- Two upright steel plates, 3 mm thick, 74 high and 62 apart, reach forward like a fork to hold a track's idler. This part must stop the fork from bending sideways.
- Datum: the idler's axis; y to the rear, z up.
- Side load: 700 N at the axis. The plates are held firmly from y 139 rearward.
- Below: a sliding block, 61 wide and from y −22 to 88, reaches z 17.5, and a fixed cross block reaches z 28 between y 132 and 148.
- The plates end at z 44. From y 71 rearward they go on to z 50 and fold inward there, in lips that leave 32 mm between them. The track's inner lugs pass at 60 mm from the axis.
- The plates may be drilled. Mud falls in from above and must get out.
- 200 a year, exposed to water and stones.

Left alone, each plate would take half of 700 × 139 N mm on a section of 74 × 3² / 6 = 111 mm³. That is about 440 MPa, and mild steel yields at 235. Joined along their tops, the plates act as the two flanges of one beam: they pull and push with 97 N m / 65 mm = 1.5 kN each, which is little for such plates.

So the part is a flat web, 62 wide, 158 long and 12 thick, sawn from 6061 bar. Its middle sits at z 35. That leaves 11.5 mm over the slider and 1 mm over the cross block, and it stays below the plates' top edge.

The 12 mm thickness gives room for M6 threads in the edges, two a side and 12 mm deep, at y −3 and 51. Both edges are faced so that the plates stand parallel. Three 38 mm holes let mud fall through. They are spaced so that solid metal remains at every thread. Only the rear hole opens on free space, between the slider and the cross block. The front one lies over the slider, and so does most of the middle one: mud from these leaves only by the ends of the 11.5 mm gap, which must be hosed out before it packs.

CAD program (CadQuery, mm):

```python
"""Fork web. Leads a side load on the idler back to where the plates are held, so that they pull and push instead of bending. The holes let mud fall through.
Here the idler's axis is at y = -397 and z = -35; z = 0 is the middle of the web's thickness"""

import cadquery as cq

SIDES = (1, -1)
PITCH = {3: 0.5, 4: 0.7, 5: 0.8, 6: 1, 8: 1.25, 12: 1.75, 14: 2}
FRAME_W = 62
FORK_WEB = (-408, -250)
FORK_WEB_T = 12
FORK_SCREW_Y = (-400, -346)
FORK_HOLE_Y = (-373, -319, -275)
FORK_HOLE_D = 38


def tapped(body, plane, points, d, depth):
    """Cuts blind threads into the face at plane, against its normal; the drill goes three pitches deeper."""
    return (
        body.copyWorkplane(cq.Workplane(plane))
        .pushPoints(points)
        .circle(d / 2)
        .cutBlind(-depth)
        .pushPoints(points)
        .circle((d - PITCH[d]) / 2)
        .cutBlind(-(depth + 3 * PITCH[d]))
    )


front, rear = FORK_WEB
web = (
    cq.Workplane("XY")
    .moveTo(0, (front + rear) / 2)
    .rect(FRAME_W, rear - front)
    .pushPoints([(0, y) for y in FORK_HOLE_Y])
    .circle(FORK_HOLE_D / 2)
    .extrude(FORK_WEB_T / 2, both=True)
)
for s in SIDES:
    side = cq.Plane(origin=(s * FRAME_W / 2, 0, 0), xDir=(0, 1, 0), normal=(s, 0, 0))
    web = tapped(web, side, [(y, 0) for y in FORK_SCREW_Y], 6, 12)

result = web
```
